When a laboratory lift is pushed down by hand, the 1 mm wire rope on its winch goes slack, and a fixed guard must keep the loose turns between the drum's flanges. The flanges are 22 mm across, the outer one lying 15 to 16.5 mm in front of a flat bracket that has a 38.3 mm bore round the drum's axis and M3 threads 25 mm above it, 7 mm to either side. The rope leaves upward 7.5 mm to one side of the axis, on the other side a slanting wall leaves 15 mm at 16 mm from the bracket, and the guard goes on after the rope, whose far end is then still loose, 4,000 times a year.

Slack rope springs outward, so the guard is a sleeve round the drum with a gap that the rope cannot enter. Its bore is 23 mm at the free end, 0.5 mm from the outer flange, and with the draft about 0.6 mm from the inner one. Both are well under the rope's 1 mm. At 16 mm long, the sleeve covers 1 mm of the outer flange.

A slot 3 mm wide lets the rope out at the top. It runs to the open end but stops at the plate, which goes on first and would run into a rope that already leads upward. So the rope's loose end is first passed through the sleeve from the plate's side. The bore is 23.3 mm there, so the sleeve, pushed to one side, leaves 1.3 mm over the outer flange for the 1 mm rope, which then swings up into the slot from the open end.

The wall is 1.6 mm thick, which makes the end 13.1 mm in radius, inside the 15 mm available. A 2 mm plate rises from the sleeve past the bracket's bore to the two screws.

It is moulded in PA6, which is tough and bears the rub of a loose rope. Slot, bore and screw holes all face along the axis, so the mould opens without slides.

The part in CadQuery (millimetres):

```python
"""Rope keeper. The origin is on the drum's axis at the bracket's face; z points away from the bracket, y up."""

from math import radians, tan
import cadquery as cq

KEEPER_SCREWS, KEEPER_T = [(-7, 25), (7, 25)], 2
DRUM_R = 7.5
DRUM = [(4, 0), (10.5, 0), (11, 0.5), (11, 7), (DRUM_R - 0.5, 7), (DRUM_R - 0.5, 15.5), (11, 15.5), (11, 17), (4, 17)]

KEEPER_R, KEEPER_L = DRUM[2][0] + 0.5, 16


def drafted_round(r):
    """A round on the XY plane, r in radius at its top, that widens toward its foot by 0.6 degrees."""
    return cq.Workplane(obj=cq.Solid.makeCone(r + KEEPER_L * tan(radians(0.6)), r, KEEPER_L))


plate = (
    cq.Workplane("XY")
    .center(0, 17)
    .rect(22, 24)
    .extrude(KEEPER_T)
    .edges("|Z")
    .fillet(4)
)
screw_holes = cq.Workplane("XY").pushPoints(KEEPER_SCREWS).circle(1.7).extrude(KEEPER_T)

# The rope's slot widens toward the sleeve's open end by 1 degree a side
spread = 2 * KEEPER_L * tan(radians(1))
slot = (
    cq.Workplane("XY", origin=(DRUM_R, KEEPER_R, KEEPER_T))
    .rect(3, KEEPER_R)
    .workplane(offset=KEEPER_L)
    .rect(3 + spread, KEEPER_R + spread)
    .loft()
)

result = (
    plate.cut(screw_holes)
    .union(drafted_round(KEEPER_R + 1.6))
    .cut(drafted_round(KEEPER_R))
    .cut(slot)
)
```
